Zero is the point where a robot wrist's roll and pitch axes cross. The part stands beside the roll axis, on the rolling plate, and carries the pitch joint.

The plate's face is 42 mm behind zero. Its features lie on a line 34 mm from the roll axis: holes for M4 screws 17 mm to each side, for a 4 mm dowel 8.5 mm to one side and for a 5 mm pin in the middle. Dowel and pin are pressed into your part. The pitch joint's barrel, 48 mm across, seats 41 mm from the roll axis, facing outward, with four M3 threads on a 41 mm circle at 45°. A 32 mm gear motor lies on the pitch axis, passes through your part and runs on inward.

The hand carries a 4 mm pin parallel to the pitch axis, 30 mm from it, whose end is 37 mm from the roll axis. It points straight ahead at zero pitch. Stop it 95° either way, at up to 7.5 N m. Force on the tool bends the joint at the plate with 6.5 N m. Five a year.

A ring for the barrel, a stem and a foot make up the part, milled from 7075 in a vise. Its end is drilled in a jig.

The stem decides how much the hand gives. It is 26 mm wide and 14 mm thick, which at 6.5 N m means only 8 MPa, but makes it (14/6)³, or about 13 times, as stiff as a stem of the ring's 6 mm. The extra 8 mm lies on the inner side and ends 19 mm behind the pitch axis, so it clears the gear motor by 3 mm.

The foot widens to 46 mm to take both screws. It is 6 mm thick there, with M4 threads right through. The ring has a 32.04 mm bore for the motor, and countersunk holes on its inner face for the barrel's screws.

The ring's radius of 24.5 mm lets the hand's pin pass with 3.5 mm to spare. Behind, it steps out to 32.5 mm, and the two flanks of that step stop the pin at 95°. The force there is 7.5/0.03 = 250 N.

CAD program (build123d, mm):

```python
"""Roll cheek. The pitch joint's gearhead passes through it. The origin is on the pitch axis, 35 mm from the roll axis, at the ring's inner face; x points ahead and z outward."""

import math
from functools import cache
from build123d import *

WRIST_L = 68  # face of the roll joint's flange to the pitch axis
CLEAR = {3: 3.4, 4: 4.5, 5: 5.5, 6: 6.6}
SUNK = {3: 6.72, 4: 8.96}  # heads of ISO 10642
LEAD_IN = 0.5
PILOT_PLAY = 0.04  # added to the gear motor's bore
PIN_D = 4
PIN_DEEP = 7
PIN_GRIP = 0.02
OVERRUN = 5
PITCH_RANGE = 90
SMALL_MOTOR = dict(d=32, gear=45, can=22, motor=27, encoder=7, pilot=16, pcd=26, m=3, shaft=6, out=19, key=(2, 14, 1.2, 13))  # four stages
PITCH_MOTOR = dict(SMALL_MOTOR, shaft=8, out=16, key=(3, 12, 1.8, 9))  # ordered with a key one size over DIN 6885's, for its 7.5 N m
ROLL_HUB_Z = 13
ROLL_HUB_T = 5
ROLL_PLATE_Z = ROLL_HUB_Z + ROLL_HUB_T
ROLL_ROOT = 8
ROLL_STOP_D = 5
DOG_DEEP = 5
CHEEK_T = 6
CHEEK_R = 24.5
CHEEK_H = WRIST_L - ROLL_PLATE_Z - ROLL_ROOT
CHEEK_ROOT, CHEEK_ROOT_X, CHEEK_STEM, CHEEK_FOOT, CHEEK_FOOT_H, CHEEK_CORNER = 14, -19, 26, 46, 6, 3.3
CHEEK_SCREWS, CHEEK_PIN = (-17, 17), 8.5
PITCH_STOP_R = 30
CHEEK_SHOULDER_R = 32.5
BARREL_PCD = 41
FLIP = Rot(180, 0, 0)


def polar(r, angle):
    return (r * math.cos(math.radians(angle)), r * math.sin(math.radians(angle)))


def circle_of(pcd, count, start=0):
    return [polar(pcd / 2, start + 360 * k / count) for k in range(count)]


def bevelled(corners):
    """A chain of turned corners (diameter, z, chamfer) as points (diameter, z)."""
    points = []
    for k, (d, z, *size) in enumerate(corners):
        for other in ((corners[k - 1], corners[(k + 1) % len(corners)]) if size else ()):
            run = math.hypot((other[0] - d) / 2, other[1] - z)
            points.append((d + (other[0] - d) * size[0] / run, z + (other[1] - z) * size[0] / run))
        if not size:
            points.append((d, z))
    return points


def half_section(corners):
    with BuildSketch(Plane.XZ) as section:
        with BuildLine():
            Polyline(*[(d / 2, z) for d, z in bevelled(corners)], close=True)
        make_face()
    return section.sketch


def mouths(points, z, down=True):
    """Places for holes that go in from the face at z."""
    return [Pos(x, y, z) * (Location() if down else FLIP) for x, y in points]


@cache
def bit(d, depth, sink=0):
    """A hole from z = 0 downward, with a countersink if it has one."""
    mouth = [(sink, 0), (d, (d - sink) / 2)] if sink else [(d, 0)]
    return Solid.revolve(Face(Wire.make_polygon([(w / 2, 0, z) for w, z in [(0, 0), *mouth, (d, -depth), (0, -depth)]])), 360, Axis.Z)


@cache
def blind(d, depth, core=None, drilled=None):
    """A blind hole from z = 0 downward: d wide to depth, then the drilled core and its point."""
    core, drilled = core or round(d - 0.2, 1), drilled or depth + 0.6
    steps = [(0, 0), (d, 0), (d, -depth), (core, -depth), (core, -drilled), (0, -drilled - 0.18 * core)]
    return Solid.revolve(Face(Wire.make_polygon([(w / 2, 0, z) for w, z in steps])), 360, Axis.Z)


def bore_section(d, thickness):
    """A bore through a plate, with a lead-in at both ends."""
    return half_section([(0, 0), (d + 2 * LEAD_IN, 0), (d, LEAD_IN), (d, thickness - LEAD_IN), (d + 2 * LEAD_IN, thickness), (0, thickness)])


def corners_of(sketch):
    """The vertices where two edges meet at an angle."""
    ends = [(edge @ t, edge % t) for edge in sketch.edges() for t in (0, 1)]
    meeting = [(vertex, [way for point, way in ends if (point - Vector(vertex)).length < 0.001]) for vertex in sketch.vertices()]
    return [vertex for vertex, (a, b) in meeting if abs(a.dot(b)) < 0.99]


def sector(inner, outer, start, sweep):
    with BuildSketch() as field:
        with BuildLine():
            near, far = (CenterArc((0, 0), r, start, sweep) for r in (inner, outer))
            Line(near @ 0, far @ 0)
            Line(near @ 1, far @ 1)
        make_face()
    return field.sketch


def edge_mouths(origins, out):
    """Places for holes that go into an edge whose normal is out."""
    return [Location(Plane(origin=o, z_dir=out)) for o in origins]


BARREL_HOLES = circle_of(BARREL_PCD, 4, 45)
CHEEK_LOW, CHEEK_MIDDLE = CHEEK_T - CHEEK_ROOT, CHEEK_T - CHEEK_ROOT / 2
CHEEK_SHOULDER = PITCH_RANGE + OVERRUN + math.degrees(math.asin(PIN_D / 2 / PITCH_STOP_R))


def cheek_outline():
    with BuildSketch() as outline:
        Circle(CHEEK_R)
        add(sector(CHEEK_R - 1, CHEEK_SHOULDER_R, CHEEK_SHOULDER, 360 - 2 * CHEEK_SHOULDER))
        Rectangle(CHEEK_H, CHEEK_STEM, align=(Align.MAX, Align.CENTER))
        with Locations((-CHEEK_H, 0)):
            Rectangle(CHEEK_FOOT_H, CHEEK_FOOT, align=(Align.MIN, Align.CENTER))
        fillet([v for v in corners_of(outline) if abs(v.Y) < CHEEK_STEM / 2 + 0.1 or abs(math.hypot(v.X, v.Y) - CHEEK_R) < 0.1], CHEEK_CORNER)
    return outline.sketch


with BuildPart() as cheek:
    extrude(Pos(0, 0, CHEEK_LOW) * cheek_outline(), CHEEK_ROOT, dir=(0, 0, 1))
    with Locations((CHEEK_ROOT_X, 0, 0)):
        Box(2 * CHEEK_H, 2 * CHEEK_H, CHEEK_ROOT, align=(Align.MIN, Align.CENTER, Align.MAX), mode=Mode.SUBTRACT)
    revolve(bore_section(PITCH_MOTOR["d"] + PILOT_PLAY, CHEEK_T), Axis.Z, mode=Mode.SUBTRACT)
    with Locations(*mouths(BARREL_HOLES, 0, down=False)):
        add(bit(CLEAR[3], CHEEK_T, SUNK[3]), mode=Mode.SUBTRACT)
    with Locations(*edge_mouths([(-CHEEK_H, y, CHEEK_MIDDLE) for y in CHEEK_SCREWS], (-1, 0, 0))):
        add(bit(4, CHEEK_FOOT_H + 1), mode=Mode.SUBTRACT)
    for y, d, deep in ((0, ROLL_STOP_D, DOG_DEEP), (CHEEK_PIN, PIN_D, PIN_DEEP)):
        with Locations(*edge_mouths([(-CHEEK_H, y, CHEEK_MIDDLE)], (-1, 0, 0))):
            add(blind(d - PIN_GRIP, deep), mode=Mode.SUBTRACT)

result = cheek.part
```
